A transformer's yokes are stacks of thin steel sheet. Clamps press them only near their ends, so the sheets can gape and hum beside the joints with the upright limbs. Each yoke needs holding there, at four places.

- Yoke section: seven stepped packets inside a 250 mm circle, from 240 mm high and 70 thick at the middle to 70 high over the full 240 thickness.
- The clamp's lining has a pocket for each holder, 36 mm along the yoke, 80 high and 3 deep, centred 16 mm from the limb's face.
- A closed conductor round the yoke would have 16.5 V induced in it.
- Hot oil, constant 100 Hz vibration, no retightening later.
- 1600 a year.

A steel strap is the obvious choice and the wrong one: closed round the yoke it is a shorted turn at 16.5 V. Resin-bonded glass tape holds as a closed loop, carries no current and, once cured, needs no buckle that could work loose.

The tape is wound under tension on the pressed yoke. It runs straight from corner to corner of the stepped packets, so every packet edge that it touches is drawn inward.

The pocket sets the section. At 30 mm wide the band has 3 mm free on each side and stays 1 mm clear of the limb. At 1.5 mm thick it fills half the pocket's depth, so the clamp bears on its lining and not on the band.

CAD program (build123d, mm):

```python
"""Yoke band. Presses a yoke's sheets beside each joint, where the clamps, drawn up at their ends, don't."""

from build123d import *

PACKETS = ((240, 70), (220, 118), (200, 150), (170, 182), (140, 206), (110, 224), (70, 240))  # strip width, stack over it
BAND_W = 30
BAND_T = 1.5
CUT = Mode.SUBTRACT

quarter = [(width / 2, stack / 2) for width, stack in PACKETS]
half = quarter + [(-x, y) for x, y in reversed(quarter)]
corners = half + [(-x, -y) for x, y in half]
with BuildPart() as part:
    with BuildSketch():
        Polygon(*corners, align=None)
        offset(amount=BAND_T, kind=Kind.INTERSECTION)
        Polygon(*corners, align=None, mode=CUT)
    extrude(amount=BAND_W / 2, both=True)

result = part.part
```
